An open steel channel, 126 wide, 51 high, 9 thick and 1,640 long, forms the beam of a welding fixture, and its ends twist too easily. At x = 600 from the beam's middle an air cylinder pushes with 402 N, 100 mm to one side of the centre line; the leg stands at x = 800. This part closes the channel there, between a machined way that stops at x = 515 and the beam's end at 820. Heights run from the web's outer face: ledges 3 mm wide lie at 43, with 114 between the shoulders above them, and the flange tips at 51 are a machined datum that must stay clear. Fitters must still reach in near x = 600 and 700 to draw tubes and leads through. Two per fixture makes twelve a year.

The cylinder twists the beam's end with 402 × 0.1 = 40 N m. An open channel resists with a torsion constant of only (126 + 2 × 42) × 9³ / 3, about 51,000 mm⁴. Closing it with a plain 5 mm lid would raise that some forty times; the access windows give part of this back.

It is a flat S235 blank, laser-cut, and welds straight to the beam. At 113.6 wide it drops between the shoulders with 0.2 mm a side. Five millimetres on the ledges brings its top to 48, 3 below the datum tips. It runs 285 inward from the beam's end, to x = 535.

Two round-ended windows, 70 x 56, are centred at x = 600 and 700. A strip 28.8 wide remains along each side to carry the shear past them.

CAD program (FreeCAD, mm):

```python
"""Beam lid."""

import FreeCAD as App
import Part
from FreeCAD import Vector

BEAM_L = 1640
WAY_W = 114
LID_L = 285
LID_T = 5
LID_PLAY = 0.4
LID_WINDOW = (70, 56)
LID_WINDOW_XS = (600, 700)


def slot(x, length, width):
    r = width / 2
    c = length / 2 - r
    edges = [
        Part.LineSegment(Vector(x - c, -r, 0), Vector(x + c, -r, 0)).toShape(),
        Part.Arc(Vector(x + c, -r, 0), Vector(x + c + r, 0, 0), Vector(x + c, r, 0)).toShape(),
        Part.LineSegment(Vector(x + c, r, 0), Vector(x - c, r, 0)).toShape(),
        Part.Arc(Vector(x - c, r, 0), Vector(x - c - r, 0, 0), Vector(x - c, -r, 0)).toShape(),
    ]
    return Part.Face(Part.Wire(edges))


def lid_outline():
    """x = 0 is the beam's end; the lines are drawn in through the windows."""
    width = WAY_W - LID_PLAY
    outline = Part.makePlane(LID_L, width, Vector(-LID_L, -width / 2, 0))
    for x in LID_WINDOW_XS:
        outline = outline.cut(slot(x - BEAM_L / 2, *LID_WINDOW))
    return outline.Faces[0]


lid = lid_outline().extrude(Vector(0, 0, LID_T))

result = lid
Part.show(result)
```
